The robot's face has one round eye: a display 82 mm across and 5 mm thick, of which the middle 76 mm lights up. Design the surround that holds it, for 100 robots a year. It sits on a flat plastic floor, 2.5 mm thick, with a 92 mm hole, at the bottom of a funnel that is 138 mm wide there. Four M3 screw heads, 3 mm high, stand on this floor at (±48, ±26) from the eye's centre. The surround must hide them, yet come off without damage when someone has to reach them. No fastener may show. The display goes in from behind, with its glass 5.5 mm above the floor, and weighs 38 g. Guests may touch it.

The surround has to cover the screws, hold the glass and come off again, all without a screw of its own. Snap hooks do that, and PA12 bends without breaking. At 100 a year it is printed, which also allows a hollow underside with undercuts.

It is 126 mm across, which covers the screw heads and leaves 6 mm to the funnel all round. From a rim 13 mm high the front curves in like a dish to the 76 mm opening. The underside clears the heads by more than 4 mm.

Behind the opening a recess of 82.4 mm centres the display against a 3 mm lip. Thin peelable tape on the lip holds it there when a guest presses on the glass. A skirt, 91.6 mm across and 1.3 mm thick, drops through the floor's hole. Three barbs on it, each 12° long, reach 0.7 mm past the hole's edge. Both their faces slope, so a firm push locks the ring and a firm pull frees it. A closed skirt would be too stiff for that: pressing one barb in by 0.7 mm would take some 30 N. On its 54° slope, at a friction of 0.3, that makes nearly 90 N of pull a barb and some 260 N in all, on a smooth rim that only fingertips reach. So the skirt has a slit 1 mm wide on each side of every barb, from its lower edge right up to the dish. Each barb bends on its own tongue, 10 mm wide, with some 10 N and lets go at some 30 N, one after another.

The part in build123d (millimetres):

```python
"""Eye ring."""

from functools import cache
from build123d import *

HOOK = (9, 1.3, 0.7)
BARB_ANGLES, BARB_LONG, SLIT = (24, 144, 264), 12, 1  # where each barb begins and its length, in degrees; the width of the slits beside it
SHELL_WALL = 2.5
MOUTH_DEEP = 54
EYE_D, EYE_HIGH, EYE_HOLE, SCREEN_D, DISPLAY = 126, 11, 92, 76, (82, 5)
PITCH = {2.5: 0.45, 3: 0.5, 4: 0.7, 5: 0.8, 6: 1, 8: 1, 12: 1, 16: 1.5}
DOWN = (Align.CENTER, Align.CENTER, Align.MAX)


def drill(patterns):
    """Cuts hole patterns into the part that is being built; a blind thread has its core hole three pitches deeper."""
    for h in patterns:
        with Locations(*h.places):
            Cylinder(h.d / 2, h.depth, align=DOWN, mode=Mode.SUBTRACT)
            if h.kind == "tap":
                Cylinder(core_drill(h.d) / 2, h.depth + 3 * PITCH[h.d], align=DOWN, mode=Mode.SUBTRACT)
            if h.sink:
                Cone(0, h.sink / 2, h.sink / 2, align=DOWN, mode=Mode.SUBTRACT)


def core_drill(d):
    return round(d - PITCH[d], 2)


def chamfered(corners):
    """Corners (diameter, z) or (diameter, z, chamfer) as points (radius, z)."""
    points, out = [Vector(c[0] / 2, c[1]) for c in corners], []
    for k, corner in enumerate(corners):
        ways = [(points[(k + step) % len(points)] - points[k]).normalized() * corner[2] for step in (-1, 1)] if len(corner) > 2 else [Vector()]
        out += [((points[k] + way).X, (points[k] + way).Y) for way in ways]
    return out


def half_section(corners):
    with BuildSketch(Plane.XZ) as section:
        with BuildLine():
            Polyline(chamfered(corners), close=True)
        make_face()
    return section.sketch


def turned(corners, holes=()):
    with BuildPart() as part:
        revolve(half_section(corners), Axis.Z)
        drill(holes)
    return part.part


def sleeve(bore, outside, z0, z1):
    return turned([(bore, z0), (outside, z0), (outside, z1), (bore, z1)])


DISPLAY_Z = 5.5 - MOUTH_DEEP


@cache
def make_eye_ring():
    """A dish round the display; its skirt passes the hole in the floor, and three barbs with a ramp on both faces, each on its own tongue, catch behind that.
    z runs out toward the guest, and the floor's front lies at z = -54."""
    top, under, hook, (_, thick, barb) = EYE_HIGH - MOUTH_DEEP, -MOUTH_DEEP - SHELL_WALL - 0.05, EYE_HOLE - 0.4, HOOK
    with BuildPart() as ring:
        add(sleeve(hook - 2 * thick, hook, under - 3, DISPLAY_Z + 1))
        with Locations(*[Rot(0, 0, turn + end) * Pos(hook / 2, 0, under) for turn in BARB_ANGLES for end in (-1, BARB_LONG + 1)]):
            Box(5, SLIT, 30, mode=Mode.SUBTRACT)  # the dish, which is added next, closes the slits' upper ends
        with BuildSketch(Plane.XZ):
            with BuildLine():
                ThreePointArc((SCREEN_D / 2, DISPLAY_Z + 1.2), (EYE_D / 2 - 13, top - 2), (EYE_D / 2 - 2, top + 2))
                Polyline((EYE_D / 2 - 2, top + 2), (EYE_D / 2, top + 0.5), (EYE_D / 2, -MOUTH_DEEP), (EYE_D / 2 - 2, -MOUTH_DEEP), (EYE_D / 2 - 2, top - 1), (EYE_HOLE / 2, DISPLAY_Z + 0.5),
                         (DISPLAY[0] / 2 + 1.5, DISPLAY_Z - 2), (DISPLAY[0] / 2 + 0.2, DISPLAY_Z - 2), (DISPLAY[0] / 2 + 0.2, DISPLAY_Z), (SCREEN_D / 2, DISPLAY_Z), (SCREEN_D / 2, DISPLAY_Z + 1.2))
            make_face()
        revolve(axis=Axis.Z)
        catch = half_section([(hook - 1, under), (EYE_HOLE, under), (EYE_HOLE + 2 * barb, under - 0.5), (EYE_HOLE + 2 * barb, under - 0.8), (hook - 1, under - 2.9)])
        for turn in BARB_ANGLES:
            revolve(Rot(0, 0, turn) * catch, Axis.Z, BARB_LONG)
    return ring.part


result = make_eye_ring()
```
